The round cleaning lid of an oil tank is held by a single bolt in its middle. This part gives that bolt something to pull on.

- The tank's roof is 3 mm steel with a 190 mm hole. Inside, the tank is 234 mm wide.
- An upright partition stands across the tank's width under the middle of the hole, its top 117 mm below the roof's underside.
- The bolt is an M10 × 30; its head sits 16 mm above the roof.
- About 1 kN of clamp load seals the gasket. The tank isn't pressurised.
- A hand must reach the tank's floor on both sides of the partition.
- No loose pieces may fall into the oil.
- One per machine, 25 a year.

A bar across the hole, welded under the roof, can't fall in. It lies along the partition, so it blocks neither side: at 25 mm wide it leaves two openings of about 82 mm for a hand.

It is sawn from 25 × 10 flat S235 to 220 mm. That overlaps the hole by 15 mm at each end for the welds and leaves 7 mm to each tank wall.

The section at the M10 thread is the weak one. With hinged ends, 1 kN over 190 mm gives 47.5 N m. The modulus there is 15 × 10² / 6 = 250 mm³, so the stress is 190 MPa. An 8 mm bar would see 297 MPa and bend.

The bolt passes 16 mm of lid and 3 mm of roof, and then fills the full 10 mm of thread. It is for light tightening only, about 2 N m; a hard pull would bend the bar.

CAD program (build123d, mm):

```python
"""Lid bar."""

from math import dist
from build123d import *

LEFT = (1, 0, 0)
BACK = (0, 1, 0)
UP = (0, 0, 1)
LID_BAR = (220, 25, 10)
CUT = Mode.SUBTRACT


def across(axis, at):
    return {"x": Plane.YZ.offset(at), "y": Plane.XZ.offset(-at), "z": Plane.XY.offset(at)}[axis]


def along(axis):
    return {"x": LEFT, "y": BACK, "z": UP}[axis]


def outline(plane, corners):
    """A sketch of one closed outline."""
    area = sum(a[0] * b[1] - a[1] * b[0] for a, b in zip(corners, [*corners[1:], corners[0]]))
    with BuildSketch(plane) as sketch:
        Polygon(*[c[:2] for c in (corners if area > 0 else corners[::-1])], align=None)
        for radius in sorted({c[2] for c in corners if len(c) > 2 and c[2]}):
            spots = [c[:2] for c in corners if c[2:] == (radius,)]
            fillet([v for v in sketch.vertices() if any(dist((v.X, v.Y), spot) < 1e-4 for spot in spots)], radius)
    return sketch.sketch


def oblong(u0, u1, v0, v1, r=0):
    return [(u0, v0, r), (u1, v0, r), (u1, v1, r), (u0, v1, r)]


def plate(axis, start, end, corners, mode=Mode.ADD):
    extrude(outline(across(axis, start), corners), end - start, dir=along(axis), mode=mode)


def block(x0, x1, y0, y1, z0, z1, r=0, mode=Mode.ADD):
    plate("z", z0, z1, oblong(x0, x1, y0, y1, r), mode)


def circles(plane, d, centres):
    with BuildSketch(plane) as sketch:
        with Locations(*centres):
            Circle(d / 2)
    return sketch.sketch


def bosses(axis, start, end, d, centres=((0, 0),), mode=Mode.ADD):
    extrude(circles(across(axis, start), d, centres), end - start, dir=along(axis), mode=mode)


def holes(axis, start, end, d, centres=((0, 0),)):
    bosses(axis, start, end, d, centres, CUT)


length, w, t = LID_BAR
with BuildPart() as part:
    block(-length / 2, length / 2, -w / 2, w / 2, -t, 0)
    holes("z", -t, 0, 10)

result = part.part
```
